A door leaf has a honeycomb core between two steel skins and a large sealed window. The cut edge of the core needs a lining that the window's rubbers can fill and rest on.

- Datum: the window's middle.
- The rubbers round the glass measure 488 × 1,316 mm outside, with 71 mm corner radii. The core is cut to suit the lining.
- The skins' inner faces are 38 mm apart, and the lining is glued between them and to the core.
- Glass unit 12.6 kg, resting on the lower edge through the rubber.
- Hidden once the leaf is closed, but it must not rust if cleaning fluid gets past the rubber.
- 200 cabins a year with two doors each, so 400 windows to line.

Glue holds this band along its whole length and the core backs it, so it needs little strength of its own: the glass puts 12.6 × 9.81 = 124 N on the lower edge. One millimetre of 5052 aluminium is enough, rolls easily and can stay bare.

A closed band would be a strip about 3.5 m long with four bends and a joint to match. I split it at the middle of top and bottom into two equal C-shaped halves. Each is a laser-cut strip, 38 mm wide and about 1,745 mm long, with two rolled corners. Turned round, one half is the other, so there is one part to stock, four to a cabin.

The inside follows the rubbers: 244 mm from the middle to the side, 1,316 mm high, 71 mm radii. All the metal lies outside that line.

CAD program (build123d, mm):

```python
"""Window liner. Half of the band that lines the core's opening and carries the glass. The origin is the window's middle in the leaf's outer face, with z pointing out of the leaf."""

from build123d import *

LEAF_T = 40
LEAF_SKIN = 1
WINDOW_W = 470
WINDOW_H = 1298
WINDOW_R = 62
GLAZING_PLAY = 3
RETAINER_HOOK = 6
WINDOW_ROOM = GLAZING_PLAY + RETAINER_HOOK


def folded(points, t):
    """A folded sheet seen end on. The points run along one face with the metal on their left; a third number is an inside radius other than t."""
    face = [Vector(point[0], point[1]) for point in points]
    ways = [(b - a).normalized() for a, b in zip(face, face[1:])]
    lefts = [Vector(-way.Y, way.X) for way in ways]
    mitres = [lefts[0], *((a + b) / (1 + a.dot(b)) for a, b in zip(lefts, lefts[1:])), lefts[-1]]
    other = [point + mitre * t for point, mitre in zip(face, mitres)]
    radii = [point[2] if len(point) > 2 else t for point in points[1:-1]]
    turns_left = [a.cross(b).Z > 0 for a, b in zip(ways, ways[1:])]
    with BuildSketch(mode=Mode.PRIVATE) as sketch:
        with BuildLine():
            FilletPolyline(*face, radius=[r + t if left else r for r, left in zip(radii, turns_left)])
            FilletPolyline(*other, radius=[r if left else r + t for r, left in zip(radii, turns_left)])
            Line(face[0], other[0])
            Line(face[-1], other[-1])
        make_face()
    return sketch.sketch


def layer(sketch, low, high, mode=Mode.ADD):
    """Extrudes a sketch from one height to another."""
    extrude(Plane.XY.offset(low) * sketch, high - low, dir=(0, 0, 1), mode=mode)


x, y, corner = (size + WINDOW_ROOM for size in (WINDOW_W / 2, WINDOW_H / 2, WINDOW_R))
with BuildPart() as liner:
    layer(folded([(0, y), (x, y, corner), (x, -y, corner), (0, -y)], LEAF_SKIN), LEAF_SKIN - LEAF_T, -LEAF_SKIN)

result = liner.part
```
